Round the front half of a mobile robot's deck runs a band that hides the deck's edge and carries buttons, a camera and lights.

Datum: robot's centre, deck underside. Seen from the front, x is right, y outward.
- Deck plate: 516 × 912, R91, 6 thick.
- Rear half: a band of the same outline, with a 1 mm seam between the two at y 0.
- Hangs on M5-tapped spacers ending 51 below, at (±220, 365) and (±230, 40).
- 12 mm pillars pass at (±185, 365) and (±185, 150).
- Front face: 22 mm stop button at x 92 and start button at x −102, both 25 down; camera view 60 × 8 at x 0, 30 down.
- 3 mm screws from above: lights (±110, 384), (±186, 290), (±186, 70); corner pieces (±158, 381), (±196, 352). From below: camera (±22.5, 442).
- Keep clear: x ±170 to y 205, x ±150 to y 356, and for cables x ±142 to y 370.
- Must stand a slap on the stop button.
- 100 a year.

The band has to be both a face for the buttons and a shelf for the lights. A shallow tray does both: a wall 59 mm high, with a floor turned inward at its lower edge. The floor also stiffens the wall behind the stop button.

It is vacuum formed from 4 mm ABS in a hollow tool, which suits 100 a year. The wall adds a third to the sheet's area, so 4 mm draws down to about 3 mm on average; a 3 mm sheet would leave 2.2 mm. The rim stays thicker, so the router takes its inside back to 3 mm over the top 6 mm, which keeps the gap to the deck. The wall has 1° draft and narrows downward, with an 8 mm radius at the bottom edge. At the top it stands 1 mm clear of the deck plate all round.

The router opens the floor by half of a 352 × 742 mm window with R40 corners, which clears the middle and leaves a shelf 85 mm wide along the sides. Pillars pass through 15 and 13 mm holes; the spacers' screws have 5.5 mm. The buttons get 22.5 mm holes, and the camera looks out through a 64 × 10 mm slit. A jig places the 3.4 mm holes for lights, corner pieces and camera.

The part in CadQuery (millimetres):

```python
"""Front band. Origin at the robot's centre, level with the band's top, 5 above the deck's underside; z is up, and the front is toward -y."""

import math
import cadquery as cq

BASE_L, BASE_W, BASE_R = 920, 524, 95
BAND_Z = 240
BAND_TOP = 299
BAND_H = BAND_TOP - BAND_Z
WALL, DRAFT, EDGE_R, SEAM = 3, 1, 8, 1
WAIST_IN = 57
WAIST_X, WAIST_Y = BASE_W / 2 - WAIST_IN, BASE_L / 2 - WAIST_IN
BAND_OPENING = (352, 742, 40)
PILLAR_X, SPACER_X, PILLAR_Y = 185, 220, 365
MID_SPACER = (230, 40)
SIDE_PILLAR_Y = 150
STOP_X, START_X, BUTTON_Z, PANEL_HOLE = 92, -102, 269, 22.5
DEPTH_SLIT, DEPTH_Z, DEPTH_Y = (64, 10), 264, 442
CLEAR = {3: 3.4, 4: 4.5, 5: 5.5, 6: 6.6, 8: 9}
LEAN_COS, LEAN_SIN = math.cos(math.radians(DRAFT)), math.sin(math.radians(DRAFT))
BAND_FACE = cq.Plane((0, -BASE_L / 2, 0), (1, 0, 0), (0, -LEAN_COS, -LEAN_SIN))


def pair(x, y):
    return [(x, y), (-x, y)]


def drill(face, spots, d, depth):
    return face.pushPoints(spots).circle(d / 2).extrude(-depth)


def rounded(size, r):
    return cq.Sketch().rect(*size).vertices().fillet(r)


def plan(inset):
    """The base's outline, set in all round."""
    return rounded((BASE_W - 2 * inset, BASE_L - 2 * inset), BASE_R - inset)


def drafted_body(height, inset=0, beyond=0):
    """Solid form of a band: rim at z = 0, closed end at height below it."""
    return (
        cq.Workplane(cq.Plane((0, 0, beyond), (1, 0, 0), (0, 0, -1)))
        .placeSketch(plan(inset - beyond * LEAN_SIN / LEAN_COS))
        .extrude(height - inset + beyond, taper=DRAFT)
        .faces("<Z")
        .edges()
        .fillet(EDGE_R - inset)
    )


def half_shell(height):
    rear = cq.Workplane("XY", origin=(0, -SEAM / 2, 0)).box(
        2 * BASE_W, BASE_L, 4 * height, centered=(True, False, True)
    )
    return drafted_body(height).cut(drafted_body(height, WALL, 1)).cut(rear)


LIGHT_SCREW_IN, END_LIGHT_SCREWS, SIDE_LIGHT_SCREWS = 19, (-110, 110), (-290, -70, 70, 290)
CORNER_SCREWS = [(158, 381), (196, 352)]
BAND_LIGHT_SCREWS = [(x, LIGHT_SCREW_IN - WAIST_Y) for x in END_LIGHT_SCREWS] + [(s * (WAIST_X - LIGHT_SCREW_IN), y) for s in (1, -1) for y in SIDE_LIGHT_SCREWS if y < 0]
BAND_CORNER_SCREWS = [(s * x, -y) for s in (1, -1) for x, y in CORNER_SCREWS]
BAND_SPACERS = [(s * x, -y) for s in (1, -1) for x, y in ((SPACER_X, PILLAR_Y), MID_SPACER)]
DEPTH_SCREWS = [(s * 22.5, -DEPTH_Y) for s in (1, -1)]
with_camera = True

inside = cq.Workplane("XY", origin=(0, 0, WALL + 1 - BAND_H))
shell = (
    half_shell(BAND_H)
    .cut(inside.placeSketch(rounded(BAND_OPENING[:2], BAND_OPENING[2])).extrude(-WALL - 2))
    .cut(drill(inside, pair(PILLAR_X, -PILLAR_Y), 15, WALL + 2))
    .cut(drill(inside, pair(PILLAR_X, -SIDE_PILLAR_Y), 13, WALL + 2))
    .cut(drill(inside, BAND_SPACERS, CLEAR[5], WALL + 2))
    .cut(drill(inside, BAND_LIGHT_SCREWS + BAND_CORNER_SCREWS + DEPTH_SCREWS * with_camera, CLEAR[3], WALL + 2))
    .cut(drill(cq.Workplane(BAND_FACE).workplane(offset=1), [(x, BUTTON_Z - BAND_TOP) for x in (STOP_X, START_X)], PANEL_HOLE, WALL + 2))
)
if with_camera:
    shell = shell.cut(
        cq.Workplane("XZ", origin=(0, -BASE_L / 2, DEPTH_Z - BAND_TOP))
        .placeSketch(rounded(DEPTH_SLIT, 4))
        .extrude(-8)
    )

result = shell
```
